Needed: 150,000 a year of a part that keeps a soft air hose tight on its barb, inside a small block on a glove.

- The hose is silicone, 7 mm outside and 4 mm bore. It is pushed in wet, through a collar, after this part is in place.
- From the collar's inner face, the barb's cone grows from 4.2 mm diameter at 1.25 mm to its crest of 4.8 mm at 4.95 mm. The hose goes on beyond the crest.
- A shoulder faces the collar at 3.9 mm. It has a 7.8 mm opening for the hose. In front of it is a half-round nest, 9.4 mm in diameter and 0.9 mm deep.
- Before the hose comes, the part hangs loose on the barb and is slid into the nest.
- Pressure is -60 to +120 kPa. The part can't be crimped or tightened, as no tool reaches it.

With no tool to tighten it, the clamp has to work by size alone, so it is a plain ring that the hose is pushed through.

The bore is 6.9 mm. Near the ring's inner end the cone is 4.6 mm in diameter. Stretched over that, the hose wall is about 1.38 mm thick, and the gap is (6.9 - 4.6) / 2 = 1.15 mm. The wall is squeezed by a sixth, enough to grip without stopping a wet hose. At the entry the bore opens to 7.5 mm to lead the 7 mm hose in.

The length of 3.6 mm leaves 0.3 mm between collar and shoulder, so the ring slides in easily and is then shut in. At 9.2 mm outside it sits centred in the 9.4 mm nest, and the 7.8 mm opening leaves a shoulder for it to bear on.

Injection-moulded ABS is stiff enough with a 1.15 mm wall. Half a degree of draft, inside and out, lets it leave a simple mould without slides.

The part in build123d (millimetres):

```python
"""Hose ferrule. The hose comes in at z = 0, where the bore is widest."""

import math
from build123d import *

FERRULE_D, FERRULE_BORE, FERRULE_L = 9.2, 6.9, 3.6  # shut in behind the collar, it squeezes the hose onto the barb's cone by a sixth of its wall
DRAFT = 1


def tan(degrees):
    return math.tan(math.radians(degrees))


def turned(*outline):
    with BuildPart() as part:
        with BuildSketch(Plane.XZ):
            Polygon(*outline, align=None)
        revolve(axis=Axis.Z)
    return part.part


r, bore, lean = FERRULE_D / 2, FERRULE_BORE / 2, FERRULE_L * tan(DRAFT / 2)

result = turned((bore + 0.3, 0), (r - lean, 0), (r, FERRULE_L), (bore, FERRULE_L), (bore + lean, 0.5))
```
